An antenna support stands on a cabinet roof of 1.5 mm steel sheet, held by one M6 screw from inside. When a branch knocks the antenna with 50 N, about 109 mm above the sheet, the screw's head alone would dent the roof; design what goes between the head and the sheet to prevent it. The roof's hole is 6.6 mm. On one side, 42 mm from the screw, sits a cable gland's lock nut, 28 mm across its corners. The part is handled bare inside the cabinet. Yearly need: five.

The knock makes 50 x 109 = 5,450 N mm, which a 10.5 mm screw head would put into thin sheet at a very short lever. A stiff plate moves that reaction outward.

The lock nut's corners leave 28 mm from the screw, so a 50 mm square, 25 mm each way, fits with 3 mm to spare when one side faces the nut. Its corners reach further, so it is held square while the screw is tightened. At its edge the force falls to 5,450 / 25 = 218 N.

In 5 mm 6061 the section across the hole is (50 - 6.6) x 5² / 6 = 181 mm³, and the bending stress is 30 MPa. The plate stays flat and the roof with it.

It is laser-cut with its 6.6 mm hole and 3 mm corner radii, then tumbled, which takes off the burrs that a hand would meet.

CAD program (CadQuery, mm):

```python
"""Stalk backing plate."""

import cadquery as cq

PLATE_T = 5
CLEAR = {2: 2.4, 3: 3.4, 4: 4.5, 5: 5.5, 6: 6.6, 8: 9, 10: 11, 12: 13.5, 16: 17.5}

result = (
    cq.Workplane("XY")
    .box(50, 50, PLATE_T, centered=(True, True, False))
    .edges("|Z")
    .fillet(3)
    .faces(">Z")
    .workplane(origin=(0, 0, PLATE_T))
    .hole(CLEAR[6])
)
```
